Two discs close the lamp section of a robot's neck, one at each end; make them one part. Measure from the neck's axis, with angles from the front.

- Round it: a sleeve of 86.5 mm inside radius, held by M3 countersunk screws into the disc's rim at half thickness, 35 degrees either side of 0, 120 and 240.
- Between the discs: a hollow spine. M5 screws pass at 44 mm radius, at 60, 180 and 300 degrees.
- Three lamp holders at 68 mm radius, at 0, 120 and 240. Each has an M4 screw, and a 6 mm boss 9.5 mm nearer the axis.
- On the upper disc: a 60 mm fan with M4 screws on a 50 mm square. Its air comes up the middle.
- Cables: an 18 mm grommet hole, 68 mm behind the axis.

The upper disc carries a 5 kg head on three posts, which are held by M5 studs in place of the screws. 600 a year.

Everything here is a hole in a flat disc, so I laser-cut it from 5052 plate, then drill and tap.

The rim screws set the thickness. An M3 thread in the edge of an 8 mm plate has 2.5 mm of metal above and below. The threads are 8 mm deep. The disc's radius is 86.3 mm, which slips into the sleeve with 0.2 mm all round and keeps it round near its screws.

The air hole is 56 mm, as wide as the fan's own opening. It still leaves 13 mm of plate to the 5.5 mm holes for the spine's screws and studs. Those clamp the disc flat on the spine, so the head's 50 N goes through as pressure and hardly bends it.

Each lamp gets a 4.5 mm hole, and a 6.4 mm one for the boss that stops its holder turning. The fan's four threads are in both discs and go unused in the lower one, which saves a second drawing.

The model, in CadQuery:

```python
"""Neck disc."""

import math
import cadquery as cq

NECK_R = 88
SLEEVE_WALL = 1.5
SLEEVE_SCREW = 35
NECK_LAMPS = (0, 120, 240)
PITCH = {3: 0.5, 4: 0.7, 5: 0.8, 6: 1}
CLEAR = {3: 3.4, 4: 4.5, 5: 5.5, 6: 6.6}
WAY_D = 18
HOLDER_BOSS = 9.5
DISC_T = 8
LAMP_R = 68
PORTS = (60, 180, 300)
PORT_R = 44
NECK_WAY = (0, 68)
AIR_WAY_D = 56
MIST_FAN_HOLE = 25


def sin(angle):
    return math.sin(math.radians(angle))


def cos(angle):
    return math.cos(math.radians(angle))


def polar(radius, angle):
    """The point at that angle from the front."""
    return radius * sin(angle), -radius * cos(angle)


def radial(angle, radius, z):
    """A plane whose z points outward at that angle, with y up."""
    return cq.Plane(
        origin=(*polar(radius, angle), z),
        xDir=(cos(angle), sin(angle), 0),
        normal=(*polar(1, angle), 0),
    )


def grid(x, y):
    return [(-x, -y), (x, -y), (x, y), (-x, y)]


def circle_of(radius, angles):
    return [polar(radius, a) for a in angles]


def drill(body, planes, d, depth):
    """Holes from these planes along their -z."""
    for plane in planes:
        body = body.cut(cq.Workplane(plane).circle(d / 2).extrude(-depth))
    return body


def tap(body, planes, d, depth):
    """Blind tapped holes, with the core hole that runs on under the thread."""
    body = drill(body, planes, d, depth)
    return drill(body, planes, d - PITCH[d], depth + 3 * PITCH[d])


SLEEVE_SCREWS = [a + side * SLEEVE_SCREW for a in NECK_LAMPS for side in (-1, 1)]
MIST_FAN_SCREWS = grid(MIST_FAN_HOLE, MIST_FAN_HOLE)

disc = (
    cq.Workplane("XY")
    .circle(NECK_R - SLEEVE_WALL - 0.2)
    .pushPoints([(0, 0)]).circle(AIR_WAY_D / 2)
    .pushPoints([NECK_WAY]).circle(WAY_D / 2)
    .pushPoints(circle_of(PORT_R, PORTS)).circle(CLEAR[5] / 2)
    .pushPoints(circle_of(LAMP_R, NECK_LAMPS)).circle(CLEAR[4] / 2)
    .pushPoints(circle_of(LAMP_R - HOLDER_BOSS, NECK_LAMPS)).circle(6.4 / 2)
    .pushPoints(MIST_FAN_SCREWS).circle(4 / 2)
    .extrude(DISC_T)
)
disc = tap(disc, [radial(a, NECK_R - SLEEVE_WALL - 0.2, DISC_T / 2) for a in SLEEVE_SCREWS], 3, 8)

result = disc
```
